A robot's head must turn a little past 180° both ways before it is stopped. A lug under the head pushes a loose piece along a straight track in the base until that piece meets a polyurethane buffer; this loose piece is wanted. The track is 42 mm wide and 14 deep, and the piece slides 34 each way between buffers 148 apart. Heights count from the track's floor. A retaining plate covers the track from 14 to 19 up, over everything more than 15 outward of the centre line. The lug is 34 wide, starts 18 up, and spans from 11 outward to 23 inward; the head's rim passes at 34. The lug pushes with 14 kN. The track's centre line runs 221 from the head's axis, and the head must get at least 1.5° past the half turn. 1,500 a year, indoors.

Travel and buffers fix the length: 148 − 2 × 34 = 80. The body is 41.8 wide and 13.8 high, so it slides with 0.2 of play in the track and under the retaining plate.

A finger rises from it to 31, which leaves 3 under the head's rim and lets the lug bear on 13 of height. It is 30 deep and 20 wide, so that at full travel it lets the head go (34 − 17 − 10) / 230 = 1.7° past the half turn, counted at the finger's outer edge. It stands toward the inner side, 9.1 outward of the centre line at most, so the retaining plate's edge stays 5.9 away.

The push acts about 10.7 above the finger's root: 14,000 × 10.7 / (30 × 20² / 6) = 75 MPa. Past the half turn the lug stands askew and bears near the finger's outer edge, up to 15 off its middle, so it also twists the finger: 14,000 × 15 / (0.231 × 30 × 20²) = 76 MPa of shear, and √(75² + 3 × 76²) = about 150 MPa together. Spread evenly, the contact pressure would be 14,000 / (13 × 30) = 36 MPa; at that edge it is many times higher, and lug and finger bed in there on a narrow strip. Alloy steel 42CrMo4 takes this with room for knocks. The piece is milled from bar in one block, so no joint lies between finger and body, and blackened because paint would rub off in the track. The push acts about 17.6 above the buffer's middle and tips the piece, so the retaining plate and its screws must hold its tail down with about 14,000 × 17.6 / 80 = 3,100 N.

The part in build123d (millimetres):

```python
"""Stop dog."""

from typing import NamedTuple
from build123d import *

DOG_X = (-242, -200)
DOG_Z = (132, 146)
DOG_LENGTH = 80
FINGER = (30, 20, 163)
UP, DOWN, LEFT, RIGHT, AHEAD, BACK = (Vector(v) for v in [(0, 0, 1), (0, 0, -1), (0, 1, 0), (0, -1, 0), (1, 0, 0), (-1, 0, 0)])


def along(point, way, turn=0):
    """The place at a point whose z points that way."""
    return Plane(point, x_dir=AHEAD if not way.X else UP if way.Y else LEFT, z_dir=way).location * Rot(0, 0, turn)


def corners(width, height, centre=(0, 0)):
    return [(centre[0] + a * width / 2, centre[1] + b * height / 2) for a, b in [(-1, -1), (1, -1), (1, 1), (-1, 1)]]


class Flat(NamedTuple):
    """An oblong faced pad or pocket, with its floor at at; size is width, height and corner radius."""
    name: str
    at: tuple
    way: Vector
    size: tuple
    depth: float
    turn: float = 0

    @property
    def place(self):
        return along(self.at, self.way, self.turn)

    def cutters(self):
        with BuildPart() as flat:
            extrude(oblong(*self.size), self.depth)
        return [self.place * flat.part]


def machine(features):
    """Cuts seats, flats and holes from the part in hand."""
    add([cutter for feature in features for cutter in feature.cutters()], mode=Mode.SUBTRACT)


def outline(points):
    """A polygon; a third number rounds that corner."""
    with BuildSketch() as sketch:
        Polygon(*[point[:2] for point in points], align=None)
        for x, y, radius in [point for point in points if len(point) == 3]:
            fillet(sketch.vertices().sort_by_distance((x, y, 0))[0], radius)
    return sketch.face()


def oblong(width, height, radius, centre=(0, 0)):
    return outline([(*corner, radius) for corner in corners(width, height, centre)])


DOG_WIDTH, DOG_HEIGHT, FINGER_HEIGHT = DOG_X[1] - DOG_X[0] - 0.2, DOG_Z[1] - DOG_Z[0] - 0.2, FINGER[2] - DOG_Z[0]
STOP_DOG_CUTS = [*[Flat("finger's flank", (0, way * (FINGER[1] / 2 + 20), DOG_HEIGHT), UP, (DOG_WIDTH + 20, 40, 8.5), 18) for way in (-1, 1)],
                 Flat("room for the keeper", (DOG_WIDTH / 2 - FINGER[0] - 10, 0, DOG_HEIGHT), UP, (20, 44, 8.5), 18)]


def stop_dog_view():
    return oblong(DOG_WIDTH, DOG_LENGTH, 2)


view = stop_dog_view()
height = FINGER_HEIGHT
cuts = STOP_DOG_CUTS

with BuildPart() as piece:
    extrude(view, height)
    machine(cuts)

result = piece.part
```
